Please design the lid of the power bay, 1,000 a year. It must come off for service and keep out hose water.

Datum: the aircraft's centre, x right, y forward. Stay within 175 mm of it on both axes and ahead of the battery at y = 10. Washers hold the lid 1 mm above the frame, over a foam seal 148 to 154 mm out at the sides and front, and at y = 10.5 to 14.5 behind. The seal's front corners are rounded, with an outer radius of 28 mm.

M5 threads: (±160, 28), (±160, 49), (±160, 100), (±56, 20), (±79, 160). Heads of 8.5 mm stand up at (±160, 79) and (±100, 160). An 84 × 36 mm socket rises through at (0, 42); keep the top flat for 7 mm round it, for a seal. Two antennas have M12 studs at (±104, 78). The battery's latch takes M5 screws from above at (±24, 95). If the drone tips over, 170 N hangs on it.

Every interface is a hole or a flat seat, so this is one flat laser-cut plate. I use 2.5 mm 5052-H32, anodised.

The tip-over load sets the thickness. The latch's two screws share 170 N between supports 320 mm apart: 85 N × 136 mm = 11.6 N m. The strip in front of the socket, less a screw hole, has 108 mm³, which gives about 107 MPa against a yield near 190.

The outline is 342 mm wide and starts at y = 10.5, just clear of the battery; its front corners are cut off. Ten 5.5 mm holes take the fixing screws. Four 11 mm holes drop over the standing heads, so the lid lifts off without disturbing those screws. The socket's opening leaves 0.5 mm all round. Clinch nuts in 6.4 mm holes take the latch's screws, because 2.5 mm is thin for an M5 thread. The upper rim gets a 0.4 mm chamfer for the hands.

The plate alone does not keep out hose water: six of its holes lie inside the foam seal, with 0.15 mm or more round each antenna stud and 0.25 mm round the screws at (±56, 20). So those two screws get rubber-bonded M5 washers under their heads; at 10 mm across, these stay 2 mm clear of the flat round the socket. The antennas get a bead of neutral-cure sealant under their feet. The latch's screws go in with sealing threadlocker, and the clinch nuts get a bead of the same sealant round their rims underneath, because a clinched joint is not surely watertight. That shuts all six holes. The antennas and the latch stay on the lid when it comes off, so service disturbs only the two washers.

The part in OpenSCAD (millimetres):

```openscad
// Closes the power bay, and carries the antennas and the battery latch.
// The holes for these and for BAY_POST lie inside the foam seal, and are shut at assembly with sealant, threadlocker and bonded washers.

$fn = 96;
eps = 0.01;

BOTH = [1, -1];
CLEAR = 5.5;  // M5

EDGE_BREAK = 0.4;
FRAME = 175;
BEAM_W = 30;
BEAM_END = 112;
BEAM_MID = FRAME - BEAM_W / 2;
// along a beam, in its top and bottom
BEAM_SCREWS = [79, 100];
BAY_SCREWS = [28, 49];
PACK_FRONT = 10;
SHEET_T = 2.5;
BAY_REAR = PACK_FRONT + 0.5;
BAY_POST = [56, 20];
PLUG_Y = 42;
PLUG_W = 84;
PLUG_D = 36;
ANTENNA_AT = [104, 78];
LEDGE_Y = 74;
HOUSING_SCREW = [24, 20];
CLINCH_D = 6.4;

BAY_FIXINGS = [for (u = BAY_SCREWS) [BEAM_MID, u], BAY_POST];
COVER_FIXINGS = [[BEAM_MID, BEAM_SCREWS[1]], [BEAM_SCREWS[0], BEAM_MID]];  // beam screws that hold the cover too
BOLT_Y = LEDGE_Y + 1;  // the battery latch and its housing are drawn from here, on the cover

edge = FRAME - 4;
corner = BEAM_END + 16;
front_r = 3;
rear_r = 8;
rear_in = rear_r * tan(22.5);  // from a rear corner back to the centre of its rounding

// A rounded corner of the sheet, with its top edge broken.
module corner_post(at, r) {
    translate(at) {
        cylinder(r = r, h = SHEET_T - EDGE_BREAK);
        translate([0, 0, SHEET_T - EDGE_BREAK])
            cylinder(r1 = r, r2 = r - EDGE_BREAK, h = EDGE_BREAK);
    }
}

module sheet() {
    hull()
        for (s = BOTH) {
            corner_post([s * (edge - front_r), BAY_REAR + front_r], front_r);
            corner_post([s * (edge - rear_r), corner - rear_in], rear_r);
            corner_post([s * (corner - rear_in), edge - rear_r], rear_r);
        }
}

module plug_opening() {
    translate([0, PLUG_Y, -eps])
        linear_extrude(SHEET_T + 2 * eps)
            offset(r = 4)
                square([PLUG_W + 1 - 8, PLUG_D + 1 - 8], center = true);
}

// Through holes at the points, on both sides of the cover.
module drill(points, d) {
    for (s = BOTH, p = points)
        translate([s * p[0], p[1], -eps])
            cylinder(d = d, h = SHEET_T + 2 * eps);
}

module bay_cover() {
    difference() {
        sheet();
        plug_opening();
        drill(concat(BAY_FIXINGS, COVER_FIXINGS), CLEAR);
        drill([[BEAM_MID, BEAM_SCREWS[0]], [BEAM_SCREWS[1], BEAM_MID]], 11);
        drill([[HOUSING_SCREW[0], BOLT_Y + HOUSING_SCREW[1]]], CLINCH_D);
        drill([ANTENNA_AT], 12.3);
    }
}

bay_cover();
```
